- Job: join a pneumatic wheel to the driven axle of a mobile robot.
- Datum: the inner end face, which rests on a 20 mm spacer ring.
- Axle: 15 mm seat up to 40.5 mm from the datum, thread relief to 44 mm, then M12 to 63.5 mm. A 2.5 mm washer and a 14.4 mm locknut clamp the hub at 25 Nm.
- Key in the axle: 5 mm wide, from 4.3 to 36.3 mm, its top 9.5 mm from the axis.
- Wheel: its steel web, 4 mm thick, seats 36.5 mm from the datum. It has a 40 mm centre hole and four M8 bolts on a 70 mm circle, which reach 12 mm past the web.
- Fixed screw heads behind the hub reach 0.7 mm past the datum, 19.2 mm or more from the axis.
- Loads: 20 Nm peak torque, 620 N radial in a bump.
- Outdoors, dry. Two a year.

Everything here is round about one axis, so I turn it from 6061 and anodise it. A 36 mm boss passes inside the fixed screw heads with 1.2 mm to spare. The 90 mm flange is 12 mm thick, so the M8 bolts get 12 mm of thread in aluminium, one and a half diameters.

The wheel centres on a 39.96 mm spigot that stands 8 mm past the flange. This brings the length to 44.5 mm. The nut therefore clamps the hub and not the axle's shoulder, and 2.1 mm of thread still shows beyond it.

The keyway is broached right through, 9.8 mm from the axis, which leaves 0.3 mm over the key. At 20 Nm the key pushes with 20 / 0.0075 = 2,670 N. On 27 mm of straight flank, 2 mm high, that is about 50 MPa, well within the alloy. Both ends of the bore have a 0.5 mm lead-in.

The model, in CadQuery:

```python
"""Hub."""

import cadquery as cq

LEAD_IN = 0.5
PLAY = 0.04
TRACK = 594
RIM_T = 2
WHEEL_PCD, HUB_PILOT = 70, 40
MOTOR_X = 188
MOTOR_PLATE_T = 12
CASE_T = 20
CARRIER_T = 12
BLOCK_T = 22
CASE_X = MOTOR_X + MOTOR_PLATE_T
CARRIER_X = CASE_X + CASE_T
BLOCK_X = CARRIER_X + CARRIER_T
COVER_X = BLOCK_X + BLOCK_T
AXLE_D = 15
AXLE_SPACER = 4.5
KEY = 5
KEYWAY_TO = 9.8
HUB_X, HUB_D, HUB_FLANGE_D, HUB_FLANGE_T = COVER_X + AXLE_SPACER, 36, 90, 12
HUB_FACE = TRACK / 2 - RIM_T - HUB_X
HUB_L = HUB_FACE + 8

c, pilot, back = LEAD_IN, (HUB_PILOT - PLAY) / 2, HUB_FACE - HUB_FLANGE_T
bore = AXLE_D / 2

keyway = cq.Workplane("XY").box(KEYWAY_TO, KEY, HUB_L, centered=(False, True, False))

result = (
    cq.Workplane("XZ")
    .polyline([
        (bore + c, 0), (HUB_D / 2 - c, 0), (HUB_D / 2, c), (HUB_D / 2, back),
        (HUB_FLANGE_D / 2, back), (HUB_FLANGE_D / 2, HUB_FACE),
        (pilot, HUB_FACE), (pilot, HUB_L - c), (pilot - c, HUB_L),
        (bore + c, HUB_L), (bore, HUB_L - c), (bore, c),
    ])
    .close()
    .revolve(360, (0, 0, 0), (0, 1, 0))
    .cut(keyway)
    .faces(">Z")
    .workplane(origin=(0, 0, 0))
    .polarArray(WHEEL_PCD / 2, 45, 360, 4)
    .hole(8)
)
```
